This conductor joins the trip coil of a 63 A breaker pole to the clamp for the outgoing cable. Measure x down from the pole's mid-height, y out from its back and z from its mid-plane.

The coil's 3.2 mm wire stands end-on on the conductor at x 17.5, y 30.4, z -5.5. Another live conductor begins at x 12.2 on the same level and must not be touched, or the coil is bypassed. A partition with its inner face at x 24.4 has a slot 8.2 mm wide, from y 28.25 to 30.5, which continues to x 38.2. Beyond the partition the clamp surrounds the conductor from x 26 to 36, with 10 mm inside width; its M5 screw presses at y 30.4. Side walls are at z ±7.6.

The cable hangs downward, and its pull must not reach the coil joint. Current is 63 A continuous, 4.5 kA in a fault. Dry air up to 40 °C. Volume: 200,000 a year.

Coil and clamp screw both meet the conductor at y 30.4, so it can stay flat. I stamp it from 2 mm copper and tin it for the cable joint.

The outer part is 8 mm wide to pass the 8.2 mm slot, and carries 63 A / 16 mm² = 3.9 A/mm². Inside the partition it widens to 14.4 mm. This does two jobs. It reaches under the whole coil wire, whose edge is at z -7.1. It also forms shoulders that bear on the partition and take the cable's pull. With shoulders 0.2 mm short of the wall, the strap would have to slide that far before they met it, and until then the pull would go into the coil joint. So I draw them at x 24.7, 0.3 mm past the wall's face. The strap is pushed up by that much as it is laid in, and the sprung coil keeps the shoulders on the wall. With 0.2 mm lost to play and tolerances, 0.1 mm of spring is left.

The wide end is drawn to x 15, 0.9 mm past the wire's edge. Fitted, it is pushed back to x 14.7 at most, still 2.5 mm short of the next conductor, so the current has to go through the coil.

The outline is symmetrical, so the strap can be laid either face up. The free corners are rounded by 1 mm, which also leads the shoulders in behind the partition.

The part in build123d (millimetres):

```python
"""Load strap. Here x runs up the pole from its mid-height, so it is the brief's x with a minus sign; y runs across the pole, and z = 0 is the strap's back face, at the brief's y 28.4."""

from build123d import *

PARTITION = 24.5
STRAP_T = 2
STRAP_W = 8
STRAP_END = 38
PAD_W = 14.4
COIL_U = -17.5
# The shoulders are drawn 0.3 past the partition's drafted face, at 24.4, so the sprung coil keeps them on it
LOAD_STRAP = [(-STRAP_END, -STRAP_W / 2, 1), (-PARTITION - 0.2, -STRAP_W / 2), (-PARTITION - 0.2, -PAD_W / 2, 1), (COIL_U + 2.5, -PAD_W / 2, 1)]
LOAD_STRAP += [(x, -y, *r) for x, y, *r in reversed(LOAD_STRAP)]


def outline(points):
    """A face from its corners; a third number rounds that corner."""
    if sum(a[0] * b[1] - b[0] * a[1] for a, b in zip(points, points[1:] + points[:1])) < 0:
        points = points[::-1]
    with BuildSketch() as face:
        Polygon(*[p[:2] for p in points], align=None)
        for x, y, *radius in points:
            if radius:
                fillet(face.vertices().sort_by_distance((x, y, 0))[0], radius[0])
    return face.sketch


face = LOAD_STRAP
start = 0
end = STRAP_T
taper = 0

with BuildPart() as body:
    extrude(outline(face) if isinstance(face, list) else face, abs(end - start), dir=(0, 0, 1))
    if taper:
        draft(body.faces() - body.faces().filter_by(Plane.XY), Plane.XY, taper)

result = (body.part.mirror(Plane.XY) if end < start else body.part).moved(Pos(0, 0, start))
```
